In a dial indicator, one slow arbor carries the millimetre hand and the hairspring that takes up backlash. It turns about one turn per stroke. Measure from the front face of the rear bridge, front positive.

- Rear bearing: 0.8 mm hole, −0.7 to 0. Front bearing: the same, 11.0 to 11.7. Both oiled brass.
- Wheel: brass, 1.8 mm bore, 1 mm thick, rear face at 9.3. Fitted from the front.
- Hairspring collet: brass, 1.8 mm bore, from 7.4 to 8.7. Fitted from the rear.
- Hand's hub: straight 0.7 mm bore, from 13.45 to 14.85; must be removable.

The hairspring puts up to 0.35 N mm between collet and wheel. The hand is pushed on with 45 N while the rear end is supported. Neither wheel nor collet may creep, or the count drifts or the spring loses its tension. Make 20,000 a year.

Everything on this arbor is pressed on, so the steps decide the design. A 2.4 mm shoulder, 0.6 mm thick, stands between the collet and the wheel. Each is pushed against it from its own end, which fixes both heights without a gauge.

The seats are 1.82 mm for the 1.8 mm bores, a light press that a thin arbor can take. Behind the collet the body drops to 1.6 mm, so the collet slides freely until it reaches its seat.

Pivots of 0.792 mm give 0.008 mm of play, and each end has 0.1 mm of shake. The hand's seat is a 1:50 taper that grips the hub's bore near its rear end and lets go when the hand is lifted.

I use O1 tool steel, turned, hardened to about 58 HRC so the pivots wear slowly, then ground on pivots, seats and taper.

CAD program (OpenSCAD, mm):

```openscad
// Take-up arbor. Front is +z; the rear bridge's front face, the brief's datum, lies at z = -3.5.

$fn = 96;

FINE_PLAY = 0.008;       // least play of the oiled pivots
GRIP = 0.02;             // light press fit, of the take-up wheel and the collet
WHEEL_Z = 5.8;
WHEEL_BORE = 1.8;
PIVOT_HOLE = 0.8;
END_SHAKE = 0.1;
// a hub grips its taper over the last 0.5 mm, and can be lifted and reset
HAND_HOLE = 0.7;
HAND_GRIP = 0.01;
HAND_TAPER = 1 / 50;
ARBOR_D = 1.6;
SHOULDER_D = 2.4;
SHOULDER_L = 0.6;
PLATE_T = 1.5;
PLATE_FRONT = 9;
PLATE_Z = PLATE_FRONT - PLATE_T;
LONG_PILLAR = 11;
BRIDGE_T = 1;
BRIDGE_Z = PLATE_Z - LONG_PILLAR;
HAIR_Z = 3.9;
HAND_T = 0.25;
RIVET_H = 0.35;
HUB_H = 0.8;
COUNTER_HAND_Z = 10.3;

// The two ends, as [radius, height], of the seat for the hand at this height.
function hand_taper(z) = [
    for (h = [-2 * RIVET_H, HAND_T + HUB_H])
        [(HAND_HOLE + HAND_GRIP - HAND_TAPER * (h + RIVET_H)) / 2, z + h]
];

PIVOT_D = PIVOT_HOLE - FINE_PLAY;
WHEEL_SEAT = [WHEEL_Z, PLATE_Z - END_SHAKE];
// [diameter, start, end]
TAKE_UP_ARBOR = [
    [PIVOT_D, BRIDGE_Z - BRIDGE_T, BRIDGE_Z + END_SHAKE],
    [ARBOR_D, BRIDGE_Z + END_SHAKE, HAIR_Z],
    [WHEEL_BORE + GRIP, HAIR_Z, WHEEL_Z - SHOULDER_L],
    [SHOULDER_D, WHEEL_Z - SHOULDER_L, WHEEL_Z],
    [WHEEL_BORE + GRIP, WHEEL_SEAT[0], WHEEL_SEAT[1]],
    [PIVOT_D, PLATE_Z - END_SHAKE, COUNTER_HAND_Z - 2 * RIVET_H],
];

outline = concat(
    [for (step = TAKE_UP_ARBOR) for (z = [step[1], step[2]]) [step[0] / 2, z]],
    hand_taper(COUNTER_HAND_Z)
);
foot = outline[0][1];
top = outline[len(outline) - 1][1];

rotate_extrude()
    polygon(concat([[0, foot]], outline, [[0, top]]));
```
